The slanted opening of a motor's cable elbow needs a cap. Datum: the cap's gasket face z = 0, x down the slope, y across, z outward.

- Mouth of the elbow: from x = −25 to 29, 41 wide, corners bevelled; its face lies at z = −0.8
- Two M3 threads at (2, ±16), 9 deep
- The gasket leaves areas free round the screws, 8.6 along x, from 13.2 either side of the middle out to its edge; metal may meet metal there
- Gasket squeezed to 0.8 mm, the same every time
- Power leads bow out to z = 15 within 8 mm of the middle
- Splash-proof, and earthed through its seat
- Comes off whenever the socket is rewired
- 2,000 a year

Only two screws hold this cap, so they must pull evenly. The mouth's middle is at x = 2, in line with both threads, and neither end is favoured.

Pads of 8 x 6 mm round the screws stand 0.8 mm proud of the gasket face. They land on the elbow, fix the squeeze and carry the earth path.

The hollow is 16.4 deep, over the 15 that the leads need, under a 3.3 mm crown. It is 20 wide at its mouth and narrows by 3° a side, which gives the leads room and the die its draft.

Beside the hollow the cap steps down to ledges 8 mm high for the screw heads. An M3 x 16 screw then enters the elbow by 7.2 mm.

Pressure die casting in A380 makes the hollow and ledges in one shot. Facing the seat and drilling two holes finish it.

The part in FreeCAD (millimetres):

```python
"""Elbow cover."""

import math
import FreeCAD as App
import Part
from FreeCAD import Vector

DIE_STOCK, DIE_DRAFT = 0.5, 1.5  # pressure die castings
GASKET_GAP = 0.8
CLEARANCE = {3: 3.4, 4: 4.5, 5: 5.5, 6: 6.6}
FOOT_T = 4
ELBOW_W, ELBOW_FLAT, ELBOW_H, ELBOW_DRAFT = 42, 25, 52, 1
CROWN_BEVEL = 5
ELBOW_CORNER = 10
MITRE_H = 34
ELBOW_WALL = 3.3
COVER_SCREW_X = 2
COVER_SCREW_Y = 16
COVER_THREAD = 3
LEDGE_H = 8
LEDGE_Y = 12.5
COVER_STOP_L, COVER_STOP_IN, COVER_STOP_OUT = 8, 13.5, 19.5  # a pad round each screw stands on the elbow


def corners_of(width, height):
    return [(u * width / 2, v * height / 2) for u, v in ((1, 1), (-1, 1), (-1, -1), (1, -1))]


def lean(length, angle):
    return length * math.tan(math.radians(angle))


COVER_HOLES = [(COVER_SCREW_X, COVER_SCREW_Y), (COVER_SCREW_X, -COVER_SCREW_Y)]
MITRE = App.Placement(Vector(0, 0, MITRE_H), App.Rotation(Vector(0, 1, 0), 45))


def outline(points, z=0):
    """A closed outline; a point's third number is the radius of that corner."""
    spots = [Vector(p[0], p[1], z) for p in points]
    corners = []
    for k, p in enumerate(points):
        spot = spots[k]
        if len(p) < 3:
            corners.append((spot,))
            continue
        radius = p[2]
        back = (spots[k - 1] - spot).normalize()
        ahead = (spots[(k + 1) % len(spots)] - spot).normalize()
        half = back.getAngle(ahead) / 2
        inward = (back + ahead).normalize()
        reach = radius / math.tan(half)
        corners.append((spot + back * reach,
                        spot + inward * (radius / math.sin(half) - radius),
                        spot + ahead * reach))
    edges = []
    for k, corner in enumerate(corners):
        if len(corner) == 3:
            edges.append(Part.Arc(*corner).toShape())
        following = corners[(k + 1) % len(corners)]
        edges.append(Part.LineSegment(corner[-1], following[0]).toShape())
    return Part.Wire(edges)


def octagon(width, flat, radius):
    pairs = zip(corners_of(width, flat), corners_of(flat, width))
    return [(*p, radius) for k, pair in enumerate(pairs) for p in pair[::(-1) ** k]]


COVER_H = (ELBOW_W / 2 + ELBOW_H - MITRE_H - ELBOW_CORNER) / math.sqrt(2)


def elbow_skin():
    """The outside of elbow and cover together: an octagonal tower with a bevelled crown."""
    half, flat = ELBOW_W / 2, ELBOW_FLAT / 2
    crown = [(-half, 0), (half, 0), (half, ELBOW_H - CROWN_BEVEL), (flat, ELBOW_H, 2), (-flat, ELBOW_H, 2), (-half, ELBOW_H - CROWN_BEVEL)]
    inset = lean(ELBOW_H, ELBOW_DRAFT)
    tower = Part.makeLoft([
        outline(octagon(ELBOW_W, ELBOW_FLAT, 1), FOOT_T),
        outline(octagon(ELBOW_W - 2 * inset, ELBOW_FLAT - 2 * lean(inset, 22.5), 1 - inset), FOOT_T + ELBOW_H),
    ], True, True)
    # x of the profile runs along y, its y along z
    upright = App.Placement(Vector(-ELBOW_W, 0, 0), App.Rotation(Vector(1, 1, 1), 120))
    profile = Part.Face(outline(crown).transformed(upright.toMatrix()))
    return tower.common(profile.extrude(Vector(2 * ELBOW_W, 0, 0)))


def cover_room(height):
    """The cover's hollow at that height above its mouth, as (along the slope, across)."""
    high = (ELBOW_H - MITRE_H - ELBOW_WALL) * math.sqrt(2) - GASKET_GAP - height
    low = (ELBOW_W / 2 - ELBOW_WALL - 0.5) * math.sqrt(2) - GASKET_GAP - height
    side = LEDGE_Y - 2.5 - lean(height, 3)
    return [(-high, -side, 2), (low, -side, 2), (low, side, 2), (-high, side, 2)]


def cover_hollow():
    """The room for the leads' bend."""
    crown = COVER_H - GASKET_GAP - ELBOW_WALL
    return Part.makeLoft([outline(cover_room(0), -DIE_STOCK), outline(cover_room(crown + DIE_STOCK), crown)], True, True)


def cover_stops():
    width = COVER_STOP_OUT - COVER_STOP_IN
    return [Part.makeBox(COVER_STOP_L, width, GASKET_GAP,
                         Vector(COVER_SCREW_X - COVER_STOP_L / 2, y, -GASKET_GAP))
            for y in (COVER_STOP_IN, -COVER_STOP_OUT)]


def ledge_cut(y):
    inset = lean(20, DIE_DRAFT)
    wires = []
    for z, d in ((LEDGE_H, inset), (LEDGE_H + 20, 0)):
        wires.append(outline([(u, y + v) for u, v in corners_of(80 - 2 * d, 20 - 2 * d)], z))
    return Part.makeLoft(wires, True, True)


seat = MITRE.multiply(App.Placement(Vector(0, 0, GASKET_GAP), App.Rotation()))
cover = elbow_skin().transformed(seat.inverse().toMatrix())
cover = cover.common(Part.makeBox(200, 200, COVER_H - GASKET_GAP, Vector(-100, -100, 0)))

# a ledge for the screw on each side
for y in (LEDGE_Y + 9.5, -LEDGE_Y - 9.5):
    cover = cover.cut(ledge_cut(y))
cover = cover.cut(cover_hollow())

cover = cover.fuse(cover_stops())
for x, y in COVER_HOLES:
    cover = cover.cut(Part.makeCylinder(CLEARANCE[COVER_THREAD] / 2, LEDGE_H + GASKET_GAP, Vector(x, y, -GASKET_GAP)))

result = cover
Part.show(result)
```
